- Holds the upper bearing of a wind turbine's rotor in a 2 mm aluminium top plate, and fixes the rotor's height.
- Datum: the plate's underside, z up, on the rotor's axis.
- Plate: 19 hole, and three countersunk M3 x 5 screws from above at radius 15, every 120 degrees.
- Bearing: 8 x 16 x 5, thin rings, faces at z = -2 and z = 3. The inner ring is 10.6 across.
- A spacer 10.4 across turns with the shaft and meets the inner ring from below.
- A disc of radius 45 turns below z = -4. A cap turns above z = 3.5.
- Loads: 21 N sideways, 10 N of rotor weight. The rotor mustn't shift when the turbine, 23 N in all, is lifted by it or turned over.
- Frost to hot sun.
- 1,500 a year.

The bearing must stay put in both directions without a pinched ring. Weight goes onto a 1 mm lip under the outer ring, with a 14 bore that leaves 1.8 all round the spacer. Against lifting, the ring is bonded: the seat is 16.02, and about 220 mm2 of joint at 2 MPa bears 440 N against the turbine's 23 N. A press fit would loosen in sun, since aluminium grows more than steel, and squeeze the thin ring in frost.

I turn it from 6061 bar, with seat and faces cut in one chucking so that they run true. The 18.8 spigot centres it in the plate. The flange is 37 across and 3 thick, enough for the M3 threads, and stays 1 mm above the turning disc.

The model, in OpenSCAD:

```openscad
// Bearing housing.

$fn = 96;

M3 = 3;
EDGE = 0.3;
POST_ANGLES = [90, 210, 330];
BEARING_D = 16;
BEARING_W = 5;
SEAT_D = BEARING_D + 0.02;  // H7 on this size: room for the compound that bonds the outer ring
SPIGOT_D = 18.8;
SPIGOT_H = 3;
HOUSING_D = 37;
HOUSING_T = 3;
HOUSING_LIP = 14;
HOUSING_SCREW_R = 15;

seat = SEAT_D;
depth = BEARING_W;
eps = 0.01;

module housing() {
    difference() {
        rotate_extrude()
            polygon([
                [HOUSING_LIP / 2, -HOUSING_T],
                [HOUSING_D / 2, -HOUSING_T],
                [HOUSING_D / 2, 0],
                [SPIGOT_D / 2, 0],
                [SPIGOT_D / 2, SPIGOT_H - EDGE],
                [SPIGOT_D / 2 - EDGE, SPIGOT_H],
                [seat / 2 + EDGE, SPIGOT_H],
                [seat / 2, SPIGOT_H - EDGE],
                [seat / 2, SPIGOT_H - depth],
                [HOUSING_LIP / 2, SPIGOT_H - depth]
            ]);

        for (a = POST_ANGLES)
            rotate([0, 0, a])
                translate([HOUSING_SCREW_R, 0, -HOUSING_T - eps])
                    cylinder(d = M3, h = HOUSING_T + 2 * eps);
    }
}

housing();
```
